A toy quadcopter of about 38 g hovers on four small propellers, two of each hand. This one turns clockwise seen from above. It hangs below its motor and blows downward, away from it.

- Shaft: 0.8 mm across, standing 4.5 mm out of the motor's face. A boss on that face is 2.2 mm across and 0.5 mm high.
- Thrust: 9.5 g in hover, about 14 g at full throttle, with no more than 0.5 N mm of torque.
- Speed: up to about 41,000 rpm.
- In flight the toy's body comes within 19 mm of the shaft's axis.
- Folded away, the propeller lies along a slot 9.4 mm wide, with a deck 18.1 mm from the shaft's axis. At the other end a fork 7.6 mm wide holds the lower blade, 14 to 15 mm from that axis.
- It must stay on by itself, and survive touching furniture.
- 100,000 a year.

Hover power falls with diameter, so the disc is as large as the room allows: 35 mm. That leaves 0.6 mm to the deck when folded and about 1.5 mm to the body in flight.

Two blades lie in line and fit the slot and the fork. Their chord grows to 6.4 mm at a radius of 12.5 mm, and the pitch falls from 28° at the hub to 12.5° at the tip, because the outer blade moves faster. The thrust and torque are still to be tested.

PA6 is tough enough for a blade with 0.5 mm edges to bend on a chair leg instead of snapping. The hub is 3 mm across and 4.8 mm long. Its bore is 0.84 mm with three flats at 0.72 mm, which crush on the 0.8 mm shaft and grip without glue.

It is injection moulded between two twisted mould faces. The gate sits on a 0.9 mm flat on the hub's axis, so both blades fill alike and balance.

CAD program (build123d, mm):

```python
"""Propeller A. Turns clockwise seen from above, and blows away from its motor. The hub's face towards the motor is z = 0, 0.8 from the motor's own face.
z points down in flight, so seen from +z it turns counter-clockwise."""

import math
from build123d import *

SHAFT_L = 4.5
PROP_HUB_D, PROP_HUB_L, PROP_GAP, BLADE_Z = 3, 4.8, 0.8, 1.5
PROP_BORE, PROP_FLATS = 0.84, 0.72  # three flats in the bore crush on the shaft
PROP_GATE = 0.9  # flat on the hub's dome: gated on the axis, both blades fill alike
BLADE = [(1, 2.1, 28), (3, 3.6, 28), (5.5, 5.2, 25), (9, 6.3, 20), (12.5, 6.4, 16), (15.5, 5.6, 13.5), (16.9, 3.9, 12.5), (17.5, 1.8, 12.5)]  # radius, chord, pitch angle
BLADE_EDGE, BLADE_CAMBER = 0.5, 0.25
UP = (Align.CENTER, Align.CENTER, Align.MIN)


def blade_plane(radius, angle):
    """A plane across the blade whose x runs along the chord to the leading edge, which lies towards the motor."""
    a = math.radians(angle)
    return Plane((radius, 0, BLADE_Z), x_dir=(0, math.cos(a), -math.sin(a)), z_dir=(1, 0, 0))


with BuildPart() as blade:
    for radius, chord, angle in BLADE:
        c, e = chord / 2, BLADE_EDGE / 2
        with BuildSketch(blade_plane(radius, angle)):
            with BuildLine():
                Polyline((-c, -e), (-c, e), (c, e), (c, -e))
                ThreePointArc((c, -e), (0, -e - BLADE_CAMBER * min(1, chord / 4)), (-c, -e))
            make_face()
    loft()
with BuildPart() as propeller:
    Cylinder(PROP_HUB_D / 2, PROP_HUB_L, align=UP)
    fillet(propeller.edges().group_by(Axis.Z)[-1], (PROP_HUB_D - PROP_GATE) / 2)
    add([blade.part, blade.part.rotate(Axis.Z, 180)])
    with BuildSketch():
        Circle(PROP_BORE / 2)
        RegularPolygon(PROP_FLATS / 2, 3, major_radius=False, mode=Mode.INTERSECT)
    extrude(amount=SHAFT_L - PROP_GAP, mode=Mode.SUBTRACT)
    Cone(PROP_BORE / 2 + 0.15, PROP_BORE / 2 - 0.15, 0.3, align=UP, mode=Mode.SUBTRACT)

result = propeller.part
```
